Four loader tracks hang one above another in the load station. This is the upright that carries their left ends and leads their cables down.

It stands between a sill and a head 2,187 mm apart. Heights count from its foot, widths from its left side. The filter opening begins at 100 mm, and the filter frame is 60 mm deep. Frame rails join the right side at 375 to 435 mm, at 1,271 to 1,331 mm and from 2,167 mm up.

Each track's hanger has two M8 screws, 60 mm from the left, the upper 88 mm above the lower. The lower ones are at 446, 865, 1,284 and 1,703 mm. A 44 x 6 mm steel bar backs their threads. Three cables enter through a 22 mm hole in each hanger, 54 mm above its lower screw. One more enters at 1,904 mm. All leave at the front, below 300 mm.

Allow 650 N per track, acting 260 mm in front. We need 20 a year.

The post has to be a beam and a cable duct at once, so it is box tube: 100 x 60 mm, which fills the space beside the filter opening at the filter frame's depth. It is sawn from S235, drilled, and enamelled with the frame.

The wall is 4 mm. With the bar behind it, an M8 thread can be 10 mm long, more than one screw diameter; the wall alone would give 3.2 turns. Four 12 mm holes, each 22 mm above a lower screw, let the bar be plug welded from outside. The threads are cut after that, through both parts.

Each track's cables enter by a 22 mm hole in line with its hanger's. The single cable has a 30 mm hole with a grommet. All 13 leave by a 50 mm hole, 74 mm above the foot.

That hole is the weakest section. Four tracks give 2,600 N x 0.26 m = 676 N·m at most; over about 14,300 mm³ that is 47 N/mm².

The part in FreeCAD (millimetres):

```python
"""Cable post."""

import FreeCAD as App
import Part
from FreeCAD import Vector

LEVELS = 4
LEVEL_PITCH = 419
LOWEST_AXIS = 708
AXES = [LOWEST_AXIS + k * LEVEL_PITCH for k in range(LEVELS)]
RAIL_H = 50  # frame tube
FOOT_H = 6
SILL_TOP = FOOT_H + RAIL_H
CEILING_Z = 2243  # underside of the heads
GROMMET_HOLE = 30
CABLE_EXIT = 50
STATION_L = 2440
MIDDLE = STATION_L / 2
FILTER_BOX, FILTER_POST_W, FILTER_WALL = 60, 100, 4
TRACK_DROP = 182
HANGER_XS = (60, MIDDLE, STATION_L - 60)
HANGER_BOLTS = (-24, 64)
PLUG_WELD_D, PLUG_WELD_UP = 12, -2  # one behind each hanger, ground flush
CABLE_WAY, CABLE_UP, CABLE_EXIT_Z = 22, 30, 130  # motor cables run down the left filter post
MONITOR_WAY_Z = 1960

UPRIGHT_L = CEILING_Z - SILL_TOP
HANGER_BOLT_ZS, HANGER_WAY_ZS, PLUG_WELD_ZS = ([z - TRACK_DROP + up for z in AXES for up in ups] for ups in (HANGER_BOLTS, [CABLE_UP], [PLUG_WELD_UP]))


def bosses(d, span, spots):
    """Cylinders along y over span; spots are the other two coordinates, in the order x, z."""
    return [Part.makeCylinder(d / 2, span[1] - span[0], Vector(x, span[0], z), Vector(0, 1, 0)) for x, z in spots]


def rounded_bar(w, h, length, radius, corner=Vector(0, 0, 0)):
    bar = Part.makeBox(w, h, length, corner)
    uprights = [e for e in bar.Edges if abs(e.CenterOfMass.z - corner.z - length / 2) < 0.001]
    return bar.makeFillet(radius, uprights)


def box_tube(w, h, length, wall):
    outer = rounded_bar(w, h, length, 1.5 * wall)
    inner = rounded_bar(w - 2 * wall, h - 2 * wall, length, 0.5 * wall, Vector(wall, wall, 0))
    return outer.cut(inner)


x = HANGER_XS[0]
post = box_tube(FILTER_POST_W, FILTER_BOX, UPRIGHT_L, FILTER_WALL)
holes = []
for d, zs in (
    (8, HANGER_BOLT_ZS),
    (PLUG_WELD_D, PLUG_WELD_ZS),
    (CABLE_WAY, HANGER_WAY_ZS),
    (GROMMET_HOLE, [MONITOR_WAY_Z]),
    (CABLE_EXIT, [CABLE_EXIT_Z]),
):
    holes += bosses(d, (-1, FILTER_WALL + 1), [(x, z - SILL_TOP) for z in zs])

result = post.cut(holes)
Part.show(result)
```
